- Carries battery, electronics and instruments in a rover's body.
- Datum: its centre; x across, y rearward, mm.
- Rests on four blocks (20 in x, 68 in y), over a 1.5 floor sheet. M5 screws at x ±128 and ±277, y ±16; 5 mm dowels at (±128, 0).
- Gear housing, boss 67.92, at (0, 0); four M4 on 80, at 45°.
- Battery, 9.5 kg, centre (0, 226); M4 at (±171, 186/266) and (±35, 144.5/307.5).
- Instruments, 10 kg, about (0, 90). Harness clips, M6, (±258, 0).
- M3 pairs: x ±195±44 at y -100, -163, -226, -289; ±86, -305; ±26, -72; -90±44, -72; -228±34, 115; -228±28, 225; -228±19, 305; 228±19, 151 and 290; 228±31, 95; 228±21, 215. Circuit board: (±50, -113/-243).
- Room: 564 x 694.
- Two a year.

The load hangs fore and aft of a narrow row of blocks. Past the blocks' edge, battery and instruments bend the plate with 93 N × 0.192 m + 98 N × 0.056 m = 23 N m. Over 563 x 6 mm that is 7 MPa, so strength doesn't set the thickness. The threads do: 6 mm gives an M6 screw six turns without inserts.

I laser-cut it from 6061 plate, 563 x 692. Four windows, under the battery, under the circuit board and beside it, save about 0.7 kg. The outer block screws stand 4.5 mm from the edge, where a closed hole would leave under 2 mm of metal, so they sit in open notches.

The 68 mm seat and the two dowel holes are finished in one set-up, because they put the gear housing in line with the blocks. The threads follow in a jig. Eight M6 threads, 100 apart across and 50 apart along, take the instruments.

CAD program (CadQuery, mm):

```python
"""Deck."""

import math
import cadquery as cq

SIDES = (1, -1)
DOWEL_D = 5
DOWEL_GRIP = 0.02
LEAD = 0.5  # lead-in chamfer of pilots and seats
CLEARANCE = {3: 3.4, 4: 4.5, 5: 5.5, 6: 6.6, 8: 9.0}


def polar(radius, degrees):
    return radius * math.cos(math.radians(degrees)), radius * math.sin(math.radians(degrees))


def ring(pcd, count, start=0):
    return [polar(pcd / 2, start + 360 * k / count) for k in range(count)]


def grid(xs, ys):
    return [(x, y) for x in xs for y in ys]


def both(size):
    return (-size, size)


BODY_W = 600
BODY_L = 770
END_T = 8
BOX_L = BODY_W - 2 * END_T
BLOCK_FACES = (BOX_L / 2, 143)  # outboard faces of the two blocks of a side
BLOCK_BOLT_Y, BLOCK_BOLT_IN = 16, 15  # screws from the deck: across, and in from the outboard face
IDLER_HOLE = 68
IDLER_SPOTS = ring(80, 4, 45)
DECK_T = 6
RAIL_LEG = 18
CORNER_L = 38
DECK_W, DECK_L = BODY_W - 2 * RAIL_LEG - 1, BODY_L - 2 * CORNER_L - 2
EAR = 12
UNIT_X = 228
DECK_UNITS = {  # length and spots of each unit
    "Servo driver": (76, [(side * 195, y) for side in SIDES for y in (-100, -163, -226, -289)]),
    "Computer": (160, [(0, -305)]),
    "Inertial unit": (40, [(0, -72)]),
    "Safety relay": (76, [(-90, -72)]),
    "Converter": (56, [(-UNIT_X, 115)]),
    "Shunt regulator": (44, [(-UNIT_X, 225)]),
    "Contactor": (50, [(UNIT_X, 95)]),
    "Main fuse": (30, [(UNIT_X, 215)]),
    "Branch fuse": (26, [(-UNIT_X, 305), (UNIT_X, 151)]),  # for the logic, and for the charge socket
    "Charge diode": (26, [(UNIT_X, 290)]),
}
HARNESS_SPOTS = grid(both(258), [0])  # a clip grips each side's harness before its grommet
BATTERY = (300, 130, 156)
BATTERY_Y = 226
STRAP_Y = 40
STRAP_SPOT = 171
CHOCK_SPOTS = grid([16], both(35))
PAYLOAD_Y = 90
PAYLOAD_SPOTS = grid((-150, -50, 50, 150), [PAYLOAD_Y + y for y in both(25)])  # M6, for the instruments
BOARD_W = 110
BOARD_L = 140
BOARD_Y = -178
BOARD_SPOTS = grid(both(BOARD_W / 2 - 5), both(BOARD_L / 2 - 5))
DECK_WINDOWS = [(0, BATTERY_Y, 250, 100), (0, BOARD_Y, 70, 90)] + [(side * 105, -190, 50, 130) for side in SIDES]


def panel(width, length, corner):
    """A plate with rounded corners, lying on z = 0."""
    return cq.Workplane("XY").box(width, length, DECK_T, centered=(True, True, False)).edges("|Z").fillet(corner)


DECK_BOLTS = [(side * (face - BLOCK_BOLT_IN), y) for side in SIDES for face in BLOCK_FACES for y in both(BLOCK_BOLT_Y)]
DOWEL_SPOTS = grid(both(BLOCK_FACES[1] - BLOCK_BOLT_IN), [0])


def ear_spots(length):
    return grid(both((length + EAR) / 2), [0])


UNIT_SPOTS = [(x + u, y + v) for length, spots in DECK_UNITS.values() for x, y in spots for u, v in ear_spots(length)]
STANDOFF_SPOTS = [(x, BOARD_Y + y) for x, y in BOARD_SPOTS]
STRAP_SPOTS = grid(both(STRAP_SPOT), [BATTERY_Y + y for y in both(STRAP_Y)])
CHOCK_Y = BATTERY[1] / 2 + 0.5
CHOCK_DECK_SPOTS = [(along, BATTERY_Y + end * (CHOCK_Y + out)) for end in SIDES for out, along in CHOCK_SPOTS]

INNER_BOLTS = [(x, y) for x, y in DECK_BOLTS if abs(x) < BLOCK_FACES[1]]
NOTCHES = [(x + math.copysign(5, x), y) for x, y in DECK_BOLTS if abs(x) > BLOCK_FACES[1]]

deck = panel(DECK_W, DECK_L, 6)
for x, y, width, length in DECK_WINDOWS:
    deck = deck.cut(panel(width, length, 10).translate((x, y, 0)))

result = (
    deck.faces(">Z").workplane(origin=(0, 0, DECK_T))
    .pushPoints(NOTCHES).slot2D(10 + CLEARANCE[5], CLEARANCE[5]).cutThruAll()  # the outer screws sit in notches
    .faces(">Z").workplane(origin=(0, 0, DECK_T))
    .pushPoints(INNER_BOLTS).hole(CLEARANCE[5])
    .pushPoints(UNIT_SPOTS + STANDOFF_SPOTS).hole(3)
    .pushPoints(STRAP_SPOTS + CHOCK_DECK_SPOTS + IDLER_SPOTS).hole(4)
    .pushPoints(HARNESS_SPOTS + PAYLOAD_SPOTS).hole(6)
    .pushPoints(DOWEL_SPOTS).hole(DOWEL_D - DOWEL_GRIP)
    .pushPoints([(0, 0)]).cskHole(IDLER_HOLE, IDLER_HOLE + 2 * LEAD, 90)
)
```
